A 370 W motor on a screw jack is cooled by a fan on its rear shaft end, which draws dusty indoor air through a grille and sends it forward over the frame's fins, at about 1,370 rpm and in both directions of rotation. Measured backwards from a shoulder on the shaft, the seat is 13.08 mm across with a flat 5.5 mm from the axis, and a retaining clip sits at 22.2 mm. The motor's end shield is 6 mm in front of the shoulder, the cowl is 133 mm across inside, and its end wall is 47 mm behind the shoulder; yearly need is 1,000.

The motor reverses at every stroke, so the eight blades are straight and radial and move the same air either way. They stand on a 108 mm disc, which leaves 12.5 mm to the cowl all round for the air to turn forward.

Polypropylene is light and tough, and it moulds in a simple two-plate mould because everything draws along the axis. Disc and blade roots are 2 mm thick, so they cool evenly, and the blades taper by 0.8 degrees a side to release.

The hub is 22 mm long and fills the space between shoulder and clip with 0.2 mm to spare. The middle 6 mm of its bore grips the shaft hardest, with 0.08 mm of interference and no draft. From there the bore opens slightly to both ends, so the two core pins pull out and the fan starts easily on the shaft. At 0.55 degrees a side the grip fades out 4.2 mm beyond each end of the seat, so about 14 mm of the bore touches the shaft. The flat carries the torque.

CAD program (CadQuery, mm):

```python
"""Fan."""

import math
import cadquery as cq

FAN_D = 108
FAN_H = 22
FAN_WALL = 2
BLADES = 8
FAN_BORE = 13
FAN_FLAT = 5.5
FAN_SEAT = 6


def bore_profile(plane, grow=0.0):
    """The D of the bore, with its flat on the +y side."""
    r = FAN_BORE / 2 + grow
    y = FAN_FLAT + grow
    x = math.sqrt(r**2 - y**2)
    return plane.moveTo(x, y).threePointArc((0, -r), (-x, y)).close()


blades = (
    cq.Sketch()
    .circle(FAN_BORE / 2 + FAN_WALL + 1)
    .parray(FAN_D / 4 + 2, 0, 360, BLADES)
    .rect(FAN_D / 2 - 8, FAN_WALL)
    .reset()
    .clean()
)
disc = cq.Workplane(obj=cq.Solid.makeCone(FAN_D / 2, FAN_D / 2 - 0.1, FAN_WALL))

# the feet of the hub and blades are filleted, the rim of the disc is not
fan = (
    cq.Workplane("XY")
    .placeSketch(blades)
    .extrude(FAN_H, taper=0.8)
    .union(disc)
    .edges(
        cq.selectors.BoxSelector(
            (-FAN_D / 2 + 1, -FAN_D / 2 + 1, FAN_WALL - 0.1),
            (FAN_D / 2 - 1, FAN_D / 2 - 1, FAN_WALL + 0.1),
            boundingbox=True,
        )
    )
    .fillet(0.6)
)

# it grips, so it has no draft; the bore opens from it to both ends
seat = bore_profile(cq.Workplane("XY", origin=(0, 0, FAN_H / 2))).extrude(FAN_SEAT / 2, both=True)

depth = (FAN_H - FAN_SEAT) / 2
mouth = bore_profile(cq.Workplane("XY", origin=(0, 0, (FAN_H + FAN_SEAT) / 2)))
mouth = bore_profile(
    mouth.workplane(offset=depth), depth * math.tan(math.radians(0.55))
).loft(ruled=True, combine=False)

result = fan.cut(seat).cut(mouth).cut(mouth.mirror("XY", (0, 0, FAN_H / 2)))
```
